Users of our engraver sometimes set the laser's height by hand. They do it at the top of a small vertical motor, whose rear shaft sticks up from its back face. Take that face as zero.

The shaft is 5 mm in diameter and ends at 18 mm, with a flat 0.5 mm deep from 4 mm up. Four screw heads on a 26 mm square stand 1.5 mm proud of the face. An air tube passes 28 mm from the axis. One turn moves the laser 2 mm. With the power on, a user has to be able to overcome the motor's 0.1 N m with the fingertips. Under power the part spins with the shaft at 300 rpm, and the motor is weak, so weight at the rim counts. 3,000 a year.

At 40 mm across, the wheel overcomes 0.1 N m with 0.1 / 0.02 = 5 N at the rim, which fingertips manage, and it stays 8 mm from the air tube. Nine lobes give grip; turning by one lobe moves the laser 2 / 9 = 0.22 mm.

It is milled from 6061-T6 bar, with the hub and bore turned, and anodised. Six windows between 3.6 mm spokes take weight off the rotor and leave a rim at least 2.6 mm thick.

Below the 7 mm disc is a hub of 11 mm diameter and 9 mm height. It starts 4 mm above the motor, clear of the screw heads, and lifts the disc to 13 mm, so a key reaches the M3 set screw from the side. The screw bears on the shaft's flat through 3 mm of wall.

The bore is blind, 14.5 mm deep for 14 mm of shaft, so no shaft end shows on top.

The part in OpenSCAD (millimetres):

```openscad
// Handwheel; z = 0 is the hub's lower end, 4 mm above the motor's back face.

$fn = 180;
eps = 0.01;

SHAFT_D = 5;
FIT = 0.02;  // play of a bore that slips over a bought shaft
HANDWHEEL_D = 40;
HANDWHEEL_T = 7;
HANDWHEEL_HUB = [11, 9];  // diameter, height
HANDWHEEL_LOBES = 9;
HANDWHEEL_FLUTE = [7, 2.4, 3];  // radius, depth, radius of the rounded corners
HANDWHEEL_SPOKES = 6;
HANDWHEEL_SPOKE = 3.6;
HANDWHEEL_RIM = 15;
HANDWHEEL_WINDOW_R = 1.6;
HANDWHEEL_BORE = 14.5;
HANDWHEEL_TAP = 3;

hub = HANDWHEEL_HUB[0];
lift = HANDWHEEL_HUB[1];

// Rounds the outward corners of a 2D shape.
module rounded(r) {
    offset(r = r) offset(delta = -r) children();
}

module fluted(d, count, flute) {
    rounded(flute[2])
        difference() {
            circle(d = d);
            for (i = [0 : count - 1])
                rotate(i * 360 / count)
                    translate([d / 2 + flute[0] - flute[1], 0])
                        circle(flute[0]);
        }
}

module handwheel_windows() {
    rounded(HANDWHEEL_WINDOW_R)
        difference() {
            circle(HANDWHEEL_RIM);
            for (i = [0 : HANDWHEEL_SPOKES / 2 - 1])
                rotate(i * 360 / HANDWHEEL_SPOKES)
                    square([HANDWHEEL_D, HANDWHEEL_SPOKE], center = true);
        }
}

difference() {
    union() {
        translate([0, 0, lift])
            linear_extrude(HANDWHEEL_T)
                difference() {
                    fluted(HANDWHEEL_D, HANDWHEEL_LOBES, HANDWHEEL_FLUTE);
                    handwheel_windows();
                }
        cylinder(d = hub, h = lift);
    }

    // blind bore for the shaft
    translate([0, 0, -eps])
        cylinder(d = SHAFT_D + FIT, h = HANDWHEEL_BORE + eps);

    // tapped hole for the set screw, from the hub's side into the bore
    translate([SHAFT_D / 4, 0, lift / 2])
        rotate([0, 90, 0])
            cylinder(d = HANDWHEEL_TAP, h = hub / 2 - SHAFT_D / 4 + eps);
}
```
